Needed: 500 a year of the ring at the top of a robot's sanding head, by which the head is locked to the arm and released from the side. It is 18 mm high, between an upper plate and a lower spacer, both 70 mm across; heights count down from its top face.

The plate has a boss 32 mm across and 9.5 mm long, with four M4 radial threads 5.5 mm down, at 45° and every 90° on. A 4 mm dowel stands out of the plate by 4 mm, at radius 30 and 25°. The spacer has a pilot 32 mm across and 2 mm high. Four M5 screws come up through it at radius 27, at 0, 90, 205 and 270°, and reach 11 mm into the ring. The sander's leads come up the middle and leave sideways through an M6 cable fitting at 110°.

The disc, 137 mm below the top, presses with 50 N at up to 62 mm off centre and drags with 30 N. Dust is constant.

Both neighbours centre in the same 32 mm bore, so I run it straight through and turn the ring from 6061 bar. The wall is then 19 mm, which gives every screw solid metal.

The lock screws pass inward through countersunk holes, so their heads lie under the surface and a key reaches them without moving anything else. From below, the M5 threads are 12.5 mm deep and their drill points end inside the ring, so they do not break through the top face. The one at 205° lets the lower parts fit in one position only.

The cable fitting sits 13 mm down. Its 6 mm thread starts at 10 mm, just under the plate's boss, so the leads turn out of the bore without being pinched. The dowel's hole is 4.1 mm and drilled through, since the bore does the centring and the dowel only clocks.

The load tips the ring with about 7.2 Nm at its top face. The lower face is clamped by the M5 screws and takes its share at the full 70 mm width. The upper face is not clamped, as the lock screws pull only sideways: there the 50 N, 35 mm from the rim, holds 1.75 Nm, and the lock screws carry the other 5.5 Nm. The most loaded one gets about 53 N across it, which bends it over its free 16.5 mm in the clearance hole with about 145 MPa. Class 8.8 yields at 640 MPa, which leaves room for their tightening. But the drag changes sides with every pass, so this stress comes and goes, as ±73 MPa about its mean, and an M4 thread endures only about ±70 MPa over millions of passes. As drawn, the lock screws have no reserve against fatigue. This must change: M4 x 16 cap screws in 8 mm counterbores, 10 mm deep, have only 9 mm free. The most loaded one then gets about 54 N and 80 MPa, or ±40 MPa, which it endures.

CAD program (CadQuery, mm):

```python
"""Changer collar."""

from math import cos, radians, sin
import cadquery as cq

PITCH = {5: 0.8, 6: 1}
CLEARANCE = {4: 4.5}
SUNK = 0.3  # countersunk heads lie this far under the face
NECK_R = 35
COLLAR_HEIGHT = 18
NECK_BORE_R, NECK_SCREW_R, LOCK_SCREW_Z = 16, 27, 5.5
NECK_SCREW_ANGLES, NECK_DOWEL_R, NECK_DOWEL_ANGLE = (0, 90, 205, 270), 30, 25  # the odd screw and the dowel let the head fit one way only
GLAND_ANGLE, GLAND_Z = 110, 13


def polar(r, angle, z=0):
    return (r * cos(radians(angle)), r * sin(radians(angle)), z)


def drill(mouth, r, depth):
    """A cutter along +Z that ends in the drill's point."""
    points = [(0, mouth[0][1]), *mouth, (r, depth), (0, depth + 0.6 * r)]
    return cq.Workplane("XZ").polyline(points).close().revolve(360, (0, 0, 0), (0, 1, 0))


def tapped(size, deep, depth):
    r = (size - PITCH[size]) / 2
    return drill([(size / 2, -0.5), (size / 2, deep), (r, deep)], r, depth)


def passage(size, thickness):
    """A clearance hole for a countersunk screw."""
    r = CLEARANCE[size] / 2
    sink = 2.24 * size + 2 * SUNK
    return drill([(sink / 2 + 1, -1), (r, sink / 2 - r)], r, thickness + 0.5)


def inward(cutter, angle, z):
    """Turns a cutter to enter the collar's outside towards its axis."""
    return (
        cutter.rotate((0, 0, 0), (0, 1, 0), -90)
        .translate((NECK_R, 0, z))
        .rotate((0, 0, 0), (0, 0, 1), angle)
    )


wall = NECK_R - NECK_BORE_R

# collar with the dowel hole
piece = (
    cq.Workplane("XY")
    .circle(NECK_R)
    .circle(NECK_BORE_R)
    .extrude(-COLLAR_HEIGHT)
    .faces("|Z")
    .edges()
    .chamfer(0.6)
    .copyWorkplane(cq.Workplane("XY"))
    .pushPoints([polar(NECK_DOWEL_R, NECK_DOWEL_ANGLE)])
    .hole(4.1)
)

# neck screws, from below
neck_screw = tapped(5, 12.5, 12.5 + 3 * PITCH[5])
for a in NECK_SCREW_ANGLES:
    piece = piece.cut(neck_screw.translate(polar(NECK_SCREW_R, a, -COLLAR_HEIGHT)))

# cable gland
piece = piece.cut(inward(tapped(6, 8, wall + 1), GLAND_ANGLE, -GLAND_Z))

# lock screws
lock_screw = passage(4, wall)
for a in (45, 135, 225, 315):
    piece = piece.cut(inward(lock_screw, a, -LOCK_SCREW_Z))

result = piece
```
